- Holds the front end of the pin on which a vending robot's front axle rocks.
- Datum: the pin's axis, which runs fore and aft.
- The pin arrives from behind with a 16 mm shoulder, which bears on this part, and an M12 end for a nut 18 mm across flats.
- Below lie two steel rails, 25 mm square with 3 mm corner radii. Their tops are 35 mm under the axis and their inner faces 105 mm apart. The part joins both.
- Load: 2.1 kN along the pin when a wheel meets a kerb. This part may have to take all of it.
- Wet, gritty surroundings under the floor.
- 20 a year.

The thrust acts 35 mm above the rails and tries to fold the part over: 2.1 kN × 35 mm = 73.5 N m. A 5 mm plate standing only on the flat rail tops would have 38 mm of edge there, or 158 mm³ of section. That means 465 MPa, above the yield of S355.

So a tongue 104.8 mm wide reaches 25 mm down between the rails and is welded to their inner sides. Now the full 149 mm width works, at about 118 MPa.

The plate is laser-cut flat, with no folds. The 12.5 mm hole passes the M12 end but not the shoulder, so the nut clamps the pin. The sides slope in to a narrow top, because little load reaches the corners. The foot ends where the rails' corners begin to round, which leaves a flat seat for the weld.

The model, in OpenSCAD:

```openscad
// Front lug, drawn lying flat: the pin's axis is z, and y points up on the robot.

$fn = 96;

PLATE = 5;  // thickness of this part
TUBE = 25;  // width and height of the rails
TYRE_D = 300;
AXLE_Z = TYRE_D / 2;
FLOOR_CLEAR = 90;
RAIL_Y = 65;
TRAY_Z = FLOOR_CLEAR + TUBE;
TAB_PLAY = 0.2;
STEEL_TUBE_R = 3;
LUG_TONGUE = [2 * RAIL_Y - TUBE - TAB_PLAY, TUBE];  // leads the front axle's thrust at a kerb into the sides of the rails
hole = 12.5;

foot = TRAY_Z - AXLE_Z;
half = RAIL_Y + TUBE / 2 - STEEL_TUBE_R;
eps = 0.01;

module round_outer(r) {
    offset(r = r) offset(delta = -r) children();
}

module round_inner(r) {
    offset(r = -r) offset(delta = r) children();
}

// The sides run on below the foot before rounding, so the foot's own corners stay sharp.
module body() {
    intersection() {
        round_outer(8)
            polygon([
                [-half, foot - 10], [half, foot - 10], [half, foot + 10],
                [18, 20], [-18, 20], [-half, foot + 10]
            ]);
        translate([-half - 1, foot]) square(2 * half + 2);
    }
}

// The tongue's upper end is buried in the body.
module tongue() {
    round_outer(PLATE / 2)
        translate([-LUG_TONGUE[0] / 2, foot - LUG_TONGUE[1]])
            square([LUG_TONGUE[0], LUG_TONGUE[1] + PLATE]);
}

module lug() {
    difference() {
        linear_extrude(PLATE)
            round_inner(PLATE / 2) {
                body();
                tongue();
            }
        translate([0, 0, -eps]) cylinder(h = PLATE + 2 * eps, d = hole);
    }
}

lug();
```
